A robot's wires climb through the middle of its waist reducer, whose input shaft spins at up to 4,320 rpm. This part keeps them off it. Depths are measured down from the top face of the shoulder's hub.

- Hub: 20 mm bore, 8.5 mm thick, two M3 threads on a 29 mm circle. Screw heads around it leave a circle of 39 mm free.
- Spinning bore: 21 mm, down to 71 mm. Spinning screw heads surround its lower end, down to 74 mm.
- Wires: a loose, greased bundle about 9 mm thick. It twists by 160° each way, and every wire must be free to turn by itself.
- The part turns with the shoulder and must never touch the shaft.
- It is fitted from above, after the shoulder is on.
- 800 a year.

Only 21 mm is available, and it has to hold a running gap, a wall and as much free bore as possible. I give 0.75 mm to the gap and 1.5 mm to the wall. That makes the tube 19.5 mm outside and 16.5 mm inside, nearly twice the bundle's thickness, so the wires can turn separately.

Acetal suits it because wires slide on it and it doesn't scratch their insulation. It is turned and drilled from bar.

The tube is 75 mm long below its rim and ends 1 mm past the spinning screw heads. At the top it thickens to 19.95 mm, a close sliding fit that centres it in the hub. A 37 x 3 mm rim takes two M3 screws and clears the heads around it by 1 mm. The upper mouth is eased by 1 mm and the lower by 0.4 mm, so that no sharp edge meets the wires.

CAD program (CadQuery, mm):

```python
"""J1 cable tube, drawn upside down: z is the depth below the hub's top face."""

import cadquery as cq

LEAD_IN = 0.4
CLEAR = {2.5: 2.9, 3: 3.4, 4: 4.5, 5: 5.5, 8: 9}

HUB_T = 8.5
SLEEVE_1 = (20, 19.5, 16.5, 75)
SLEEVE_1_RIM = (37, 3)
SLEEVE_HOLES_PCD = 29


def cable_tube(size, rim, grip, tight):
    """Lines a reducer's spinning bore, and turns with the output link"""
    fit, r, inner, length, top = (size[0] + tight) / 2, size[1] / 2, size[2] / 2, size[3], -rim[1]
    return (
        cq.Workplane("XZ")
        .polyline([(inner + 1, top), (rim[0] / 2, top), (rim[0] / 2, 0), (fit, 0), (fit, grip - 1), (r, grip), (r, length),
                   (inner + LEAD_IN, length), (inner, length - LEAD_IN), (inner, top + 1)])
        .close()
        .revolve(360, (0, 0, 0), (0, 1, 0))
    )


tube = cable_tube(SLEEVE_1, SLEEVE_1_RIM, HUB_T, -0.05)
holes = (
    cq.Workplane("XY", origin=(0, 0, -SLEEVE_1_RIM[1]))
    .polarArray(SLEEVE_HOLES_PCD / 2, 90, 360, 2)
    .circle(CLEAR[3] / 2)
    .extrude(SLEEVE_1_RIM[1])
)

result = tube.cut(holes)
```
